Between the fixed knife of a tape shear and its steel seat there is a 0.5 mm gap, which this piece fills to set how far the two knives overlap. The seat is 31.5 mm long and 22 mm wide, with a locating shoulder along one long side and a 3 mm radius at the rear corner opposite. From the shoulder and the rear edge, two M4 screws pass at 11.5 mm across, 6 and 25 mm along. The knife must touch the shoulder. After regrinding, dealers will swap in other thicknesses from 0.1 to 1.2 mm; lint and damp are present, and 300 shears are built a year.

The piece is only clamped, so it needs an even thickness and no rust. Stainless 304 shim stock brings both as bought, and laser cutting makes every thickness from one outline without a tool for each.

It covers nearly the whole seat, so the knife is not left bridging a gap when the screws pull down. Along the shoulder it stops 0.3 mm short: a shim that reached the shoulder could creep against it and hold the knife off. The other edges follow the seat, including the 3 mm corner, so nothing sticks out to catch tape. Two 4.5 mm holes clear the M4 screws, which keep it in place. Edges are tumbled, since a burr would lift the knife by its own height.

CAD program (FreeCAD, mm):

```python
"""Knife shim."""

import FreeCAD as App
import Part
from FreeCAD import Vector

CLEAR = {3: 3.4, 4: 4.5, 5: 5.5}
FOOT_X = 31.5
BASE_R = 3
CUT_Y = 35.5
WING_Y = 57.5
LOWER_SCREWS = [(6, 11.5), (25, 11.5)]
SHIM_T, SHIM_PLAY = 0.5, 0.3  # shims from 0.1 to 1.2 set the overlap at the tip, also after regrinding
LOWER_KNIFE_W = WING_Y - CUT_Y

shim = Part.makeBox(FOOT_X, LOWER_KNIFE_W - SHIM_PLAY, SHIM_T, Vector(0, SHIM_PLAY, 0))
corner = Vector(0, LOWER_KNIFE_W, SHIM_T / 2)
shim = shim.makeFillet(BASE_R, [e for e in shim.Edges if e.CenterOfMass.distanceToPoint(corner) < 1e-4])
for x, y in LOWER_SCREWS:
    shim = shim.cut(Part.makeCylinder(CLEAR[4] / 2, SHIM_T + 2, Vector(x, y, -1)))

result = shim
Part.show(result)
```
